A ball cage rides up and down a guide pillar on a coil spring. This part closes the cage's upper end and ties it to a rod, which limits how far the spring can lift it.

Heights are from the cage's top face:

- The cage bore is 32.6 mm. Its end face is flat out to 38 mm diameter.
- The rod is on the axis. Its 7 mm shoulder stops at −5 mm. Above that it has an M5 thread, ending at +2 mm, with a screwdriver slot in its tip that must stay reachable from above.
- Everything must pass through a bush of 39.99 mm bore.
- At the bottom of the stroke the press ram comes down to +8.3 mm.
- The spring pushes up with about 19 N at the top stop.
- Oil mist; 120 strokes a minute.
- 72 a year.

With only 19 N to carry, fit and clearance settle this part, not strength. It is turned from C45 bar and blackened.

A 32.4 mm spigot, 5 mm long, centres it in the cage with 0.1 mm a side, and a chamfer on its end helps it in. The flange is 38 mm across: it covers the whole flat of the cage's end face and still clears the bush by 1 mm a side. At 3 mm thick it stays 5.3 mm below the ram.

The M5 thread runs through the middle for 7 mm, from the spigot's end, where the rod's shoulder seats, to the floor of a shallow dish. The dish is 33 mm wide and 1 mm deep. The rod's tip ends flush with its floor, so the slot can be reached and nothing stands above the rim.

CAD program (OpenSCAD, mm):

```openscad
// Stopper cap.

$fn = 96;

CAGE_ID = 32.6;
CAP_D = 38;
CAP_T = 3;
CAP_SPIGOT = 5;
DISH_D = 33;
DISH = 1;

// Revolves a profile of (diameter, z) corners about z.
module turned_part(profile) {
    rotate_extrude()
        polygon([for (p = profile) [p[0] / 2, p[1]]]);
}

spigot = CAGE_ID - 0.2;

turned_part([
    [5, -CAP_SPIGOT],
    [spigot - 1, -CAP_SPIGOT],
    [spigot, 0.5 - CAP_SPIGOT],
    [spigot, 0],
    [CAP_D, 0],
    [CAP_D, CAP_T - 0.5],
    [CAP_D - 1, CAP_T],
    [DISH_D, CAP_T],
    [DISH_D, CAP_T - DISH],
    [5, CAP_T - DISH]
]);
```
